This is the outer half of a toy robot's right thigh, which swings 12° each way at the hip. Datum: the hip axis on the plane between the thigh's halves. Positions are mm to the rear/up.

- A 4 mm hip pin at 0/0, a 4 mm link pin at 10.5/−6 and a 3 mm peg at −10/0 come through the inner half and end 10 mm outward. Hip pin and peg need support; the link pin only passes.
- In assembly, hip and link pins are pressed inward into the robot's frame after the thigh is closed.
- The 3 mm knee pin is at 0/−31. The shin's hub starts 12.3 mm outward.
- A 3.8 mm link moves about the plane behind the pivots and leaves at the bottom. Two wires from the motor in the shin pass beside it, on the inner half's side.
- A colour plate outside has 2.2 mm pegs at 2/−11 and 3/6.5.
- The inner half brings 2.3 mm screws at −8.5/−14.5 and −5.8/6.2, seating 1 mm outward.
- Load: 20 N sideways on the foot, 117 mm below the hip.
- Yearly: 100,000.

The pins run across the leg, so bosses that follow the mould's pull can hold them. That settles a moulded ABS half with 1.6 mm walls.

The hip pin's tail enters a 4.13 mm bore for its last 3.5 mm. The inner half holds the same pin some 23 mm away, so the foot's 2.3 N m puts about 100 N on this boss, or 7 MPa. The peg has a boss of its own with more play.

Once the thigh is closed no tool can reach the pins. Solid pads therefore stand 0.2 mm behind the ends of the hip and link pins, and a press on the outside of the thigh drives both home through them.

At the knee a bore of 3.08 mm, 3 mm long, runs on the pin. The wall round it is dished to 12 mm, which leaves 0.3 mm to the shin's hub. Flat lands inside back the colour plate's pegs when their heads are formed. An opening at the lower rear lets the link out.

CAD program (build123d, mm):

```python
"""Right outer thigh.

y is the height above the floor, so the hip axis lies at x = 0, y = 127; z points outward from the plane between the halves.
The half is drawn with x to the rear and mirrored at the end, so that the rear of the result lies toward -x.
"""

import math
from functools import cache, partial
from build123d import *

WALL = 1.6
SEAM = 0.1  # the outer edge of each half stands back from the parting by this, and shows as a line
LIP_H, LIP_PLAY = 0.7, 0.1  # the half with the screw wells reaches this far past the parting, and seats in a rebate of the other
PIN_DRAFT = 0.75
BORE_DRAFT = 0.55
PLAY = 0.2  # between moulded faces that run
PIVOT_PLAY = 0.08  # of the legs' bores on their steel pins: the link's two eyes leave the torso under 1 degree of pitch
BOSS_D, PILOT_D, CLEAR_D = 5, 1.9, 2.5
WELL_D, WELL_BORE, WELL_FLOOR, WELL_CUP = 7.4, 5, 1.6, 1  # the cup at a well's end locates the boss
STAKE_D = 2.2
STAKE_LAND = 4.8
LEG_X, HIP_Z, KNEE_Z, STRIDE = 36, 127, 96, 12
LINK_BACK, LINK_DOWN = 10.5, 6  # the link lies behind and below the thigh's own pivots
PEG_R = 10
PEG_D = 3
PEG_SHANK = 4
THIGH = [(-16.5, KNEE_Z, 0), (6, KNEE_Z, 0), (17.5, 101, 0), (17.5, 140.7, 13), (-16.5, 140.7, 13)]
THIGH_IN, THIGH_OUT, THIGH_SLOPE, THIGH_EDGE = 15.3, 13.4, 7.5, 3  # the outer side slopes, and has this depth half way up
THIGH_PANELS = [(-17.8, 96.2, 118.5, 7.6), (-19, 97.3, 110.5, 5.9)]  # front, bottom, top, half width
THIGH_STAKES = [(2, 116, 10.5), (3, 133.5, 8.3)]
THIGH_SCREWS = [(-8.5, 112.5, 1), (-5.8, 133.2, 1)]
WIRE_HOLE = (6.5, 133, 7.6)  # the motor's JST PH plug is put through it before the thigh is closed
KNEE_DISC_R = 10.7
KNEE_IN = 12.3
KNEE_BARREL = 5.2
PIN_D = 3
HIP_PIN_D = 4
HIP_SHANK = 4.3
PIN_TAIL = 46


def tan(degrees):
    return math.tan(math.radians(degrees))


def polar(at, r, degrees):
    return at[0] + r * math.cos(math.radians(degrees)), at[1] + r * math.sin(math.radians(degrees))


def rect(x0, x1, y0, y1):
    return [(x0, y0), (x1, y0), (x1, y1), (x0, y1)]


def outline(points, z, inset=0, r=0):
    """A closed wire at height z, moved inward by inset. A third number of a point is its own corner radius."""
    turn = math.copysign(1, sum(a[0] * b[1] - a[1] * b[0] for a, b in zip(points, [*points[1:], points[0]])))
    corners = []
    for k, point in enumerate(points):
        before, here, after = (Vector(p[0], p[1], z) for p in (points[k - 1], point, points[(k + 1) % len(points)]))
        a, b = (here - before).normalized(), (after - here).normalized()
        mitre = Vector(0, 0, turn).cross(a + b) / (1 + a.dot(b))
        here, radius = here + mitre * inset, point[2] if len(point) > 2 else r
        if radius:
            convex = math.copysign(1, a.cross(b).Z * turn)
            radius = max(radius - convex * inset, 0.3)
            reach = radius * math.sqrt(mitre.length**2 - 1)
            corners.append((here - a * reach, here + mitre.normalized() * convex * radius * (mitre.length - 1), here + b * reach))
        else:
            corners.append((here,))
    edges = []
    for corner, following in zip(corners, [*corners[1:], corners[0]]):
        edges += [Edge.make_three_point_arc(*corner)] if len(corner) == 3 else []
        edges.append(Edge.make_line(corner[-1], following[0]))
    return Wire(edges)


def pad(points, z0, z1, inset=0, draft=1.0, r=0, bevel=None):
    """The outline at z0, drawn to z1 and narrowing by the draft; bevel is (across, along) at the far end."""
    levels = [(z0, 0), (z1, 0)] if bevel is None else [(z0, 0), (z1 - math.copysign(bevel[1], z1 - z0), 0), (z1, bevel[0])]
    return Solid.make_loft([outline(points, z, inset + more + abs(z - z0) * tan(draft), r) for z, more in levels], ruled=True)


def cushion(solid, edge):
    """The solid with the edge of its top face rounded."""
    return solid.fillet(edge, max(solid.faces(), key=lambda face: face.normal_at().Z).edges())


def post(at, tip, root, d, draft=PIN_DRAFT):
    """A round post or core pin along z: d across at its tip, thickening toward its root."""
    plane = Plane((at[0], at[1], tip), z_dir=(0, 0, root - tip))
    if not draft:
        return Solid.make_cylinder(d / 2, abs(root - tip), plane)
    return Solid.make_cone(d / 2, d / 2 + abs(root - tip) * tan(draft), abs(root - tip), plane)


def rib(points, tip, root, r=0):
    """A rib along z: the outline at its tip, thickening toward its root."""
    return pad(points, tip, root, draft=-PIN_DRAFT, r=r)


def box(x0, x1, y0, y1, z0, z1):
    return Solid.make_box(x1 - x0, y1 - y0, z1 - z0, Plane((x0, y0, z0)))


def turned(profile, axis=Axis.Z):
    """A solid of revolution from (radius, place along the axis)."""
    spot = {(0, 0, 1): lambda r, s: (r, 0, s), (1, 0, 0): lambda r, s: (s, r, 0), (0, 1, 0): lambda r, s: (r, s, 0)}[tuple(axis.direction)]
    return Solid.revolve(Face(Wire.make_polygon([spot(*p) for p in profile])), 360, axis)


def stroke(points, width):
    """The outline of a line of that width through the points."""
    ways = [(Vector(b) - Vector(a)).normalized() for a, b in zip(points, points[1:])]
    sides = [Vector(0, 0, 1).cross(a + b) / (1 + a.dot(b)) * width / 2 for a, b in zip([ways[0], *ways], [*ways, ways[-1]])]
    return [(p[0] + k * s.X, p[1] + k * s.Y) for k in (1, -1) for p, s in list(zip(points, sides))[::k]]


def whole(shapes):
    solids = [solid for shape in (shapes if isinstance(shapes, list) else [shapes]) for solid in shape.solids()]
    return solids[0] if len(solids) == 1 else Compound(solids)


def union(first, *others):
    return whole(first.fuse(*others)) if others else first


def less(first, *others):
    return whole(first.cut(*others)) if others else first


def common(first, second):
    return whole(first.intersect(second))


def floor_of(inset):
    """A half body starts at the seam; the room inside it reaches past the parting."""
    return -LIP_H if inset > 0 else SEAM


def layer(body, top):
    """What lies between the seam and that height."""
    return common(body, box(-100, 100, -100, 300, SEAM, top))


def rebate(form, wall=WALL):
    """The room for the other half's lip. form gives this half's body, moved in by any depth."""
    return common(form((wall - LIP_PLAY) / 2), box(-100, 100, -100, 300, -SEAM, LIP_H))


def lip(form, wall=WALL):
    """What fills the rebate in that body, turned over; it is hollowed together with its shell."""
    return common(layer(form(0), LIP_H + 2 * SEAM), form((wall + LIP_PLAY) / 2)).mirror(Plane.XY.offset(SEAM))


def boss(at, tip, d=BOSS_D, pilot=PILOT_D):
    """A boss that stands on a shell's inside and is cored down to its wall, with a lead-in."""
    return Pos(at[0], at[1], tip) * turned([(pilot / 2 + 0.25, 0), (d / 2 - 0.3, 0), (d / 2, 0.3), (d / 2 + 40 * tan(PIN_DRAFT), 40), (pilot / 2 - 40 * tan(BORE_DRAFT), 40), (pilot / 2, 0.3)])


def well(screw):
    """The body of a screw well; it reaches past the parting to its boss."""
    return Pos(*screw[:2]) * Rot(0, 0, 180 * (screw[0] < 0)) * post((0, 0), -screw[2] - WELL_CUP, 40, WELL_D)


def well_end(screw):
    return common(well(screw), box(screw[0] - 9, screw[0] + 9, screw[1] - 9, screw[1] + 9, -20, 1))


def well_bore(screw):
    """The driver's way in, the screw's hole, and the cup that takes the boss."""
    cup = BOSS_D / 2 + 0.1
    return Pos(screw[0], screw[1], -screw[2]) * turned([(0, -WELL_CUP - 1), (cup, -WELL_CUP - 1), (cup, 0), (CLEAR_D / 2, 0), (CLEAR_D / 2, WELL_FLOOR), (WELL_BORE / 2, WELL_FLOOR),
                                                        (WELL_BORE / 2 + 50 * tan(PIN_DRAFT), 50), (0, 50)])


def stake_land(at):
    return post(at, at[2], 40, STAKE_LAND)


def stake_hole(at):
    return post(at, at[2] - 1, 40, STAKE_D + 0.15, 0)


LINK_AT = (LINK_BACK, HIP_Z - LINK_DOWN)
HIP = (0, HIP_Z)
KNEE = (0, KNEE_Z)
THIGH_SIDE = Pos(0, (KNEE_Z + THIGH[-1][1]) / 2, THIGH_OUT) * Rot(-THIGH_SLOPE, 0, 0)
PEG = (-PEG_R, HIP_Z)


def over_thigh(height):
    return THIGH_SIDE * box(-50, 50, -50, 50, height, 40)


def thigh_form(inner, inset=0):
    floor = floor_of(inset)
    body = pad(THIGH, floor, THIGH_IN - inset, inset) if inner else less(pad(THIGH, floor, 20, inset), over_thigh(-inset))
    side, root = KNEE_IN - 0.3 - inset, THIGH[0][0] + 5
    panels = [pad([(front, low), (root, low), (root, high + root - front), (front, high)], floor, wide - inset, inset, bevel=(0.9, 0.9)) for front, low, high, wide in THIGH_PANELS]
    return less(union(cushion(body, THIGH_EDGE - inset), *panels, post(KNEE, side + 1, floor, 2 * (KNEE_BARREL - inset), 1)), post(KNEE, side, 30, 2 * (KNEE_DISC_R + 0.4 + inset), 1))


def thigh_notch():
    """The link and the motor's wires leave here."""
    return pad(rect(KNEE_BARREL + 0.8, 20, KNEE_Z - 4, KNEE_Z + 10), -1, 7.5)


@cache
def thigh(inner):
    with BuildPart() as half:
        add([thigh_form(True), lip(partial(thigh_form, False))] if inner else thigh_form(False))
        inside = [post(KNEE, KNEE_IN - 3.3, 20, 2 * KNEE_BARREL - 2)]
        if inner:
            add(less(thigh_form(True, WALL), *inside, *map(well, THIGH_SCREWS)), mode=Mode.SUBTRACT)
            add([*map(well_end, THIGH_SCREWS)])
            add([*map(well_bore, THIGH_SCREWS)], mode=Mode.SUBTRACT)
            with BuildSketch(Plane.XY.offset(THIGH_IN - WALL - 0.5)):
                reach, turn = math.dist(HIP, LINK_AT), -math.degrees(math.atan2(LINK_DOWN, LINK_BACK))
                swing = STRIDE - math.degrees(PLAY / reach)
                SlotArc(Edge.make_three_point_arc(*[polar(HIP, reach, turn + k * swing) for k in (-1, 0, 1)]), HIP_SHANK + 2 * PLAY)  # its ends stop the stride
                for at, d in ((HIP, HIP_SHANK + PIVOT_PLAY), (PEG, PEG_SHANK + PLAY), (WIRE_HOLE[:2], WIRE_HOLE[2])):
                    with Locations(at):
                        Circle(d / 2)
            extrude(amount=WALL + 1, mode=Mode.SUBTRACT)
        else:
            tail = PIN_TAIL - LEG_X  # bosses take the tails of hip pin and peg, and a rib keeps the link's pin in
            inside += [boss(at, tail - 3.5, d + 3, d + play + 0.05) for at, d, play in ((HIP, HIP_PIN_D, PIVOT_PLAY), (PEG, PEG_D, PLAY))]
            inside.append(rib(stroke([(LINK_AT[0] - 1.5, LINK_AT[1] - 2.7), (LINK_AT[0] + 1.5, LINK_AT[1] + 2.7)], 1.4), tail + PLAY, 20))
            inside += [post(at, tail + PLAY, 20, HIP_PIN_D + 0.4) for at in (HIP, LINK_AT)]  # the press drives both pins into the frame through these pads
            add(less(thigh_form(False, WALL), *inside, *[boss(screw, screw[2]) for screw in THIGH_SCREWS], *map(stake_land, THIGH_STAKES)), mode=Mode.SUBTRACT)
            add([rebate(partial(thigh_form, False)), *map(stake_hole, THIGH_STAKES)], mode=Mode.SUBTRACT)
        add([Pos(*KNEE) * bore(KNEE_IN - 3.3, KNEE_IN - 0.3, PIN_D + PIVOT_PLAY), thigh_notch()], mode=Mode.SUBTRACT)
    return half.part


def bore(z0, z1, d, blind=False):
    """A hole with a lead-in at each open end."""
    end = [(d / 2, z1)] if blind else [(d / 2, z1 - 0.3), (d / 2 + 0.15, z1)]
    return turned([(0, z0), (d / 2 + 0.15, z0), (d / 2, z0 + 0.3), *end, (0, z1)])


piece = thigh(False)

with BuildPart() as mirrored:
    add(piece)
    mirror(about=Plane.YZ, mode=Mode.REPLACE)

result = mirrored.part
```
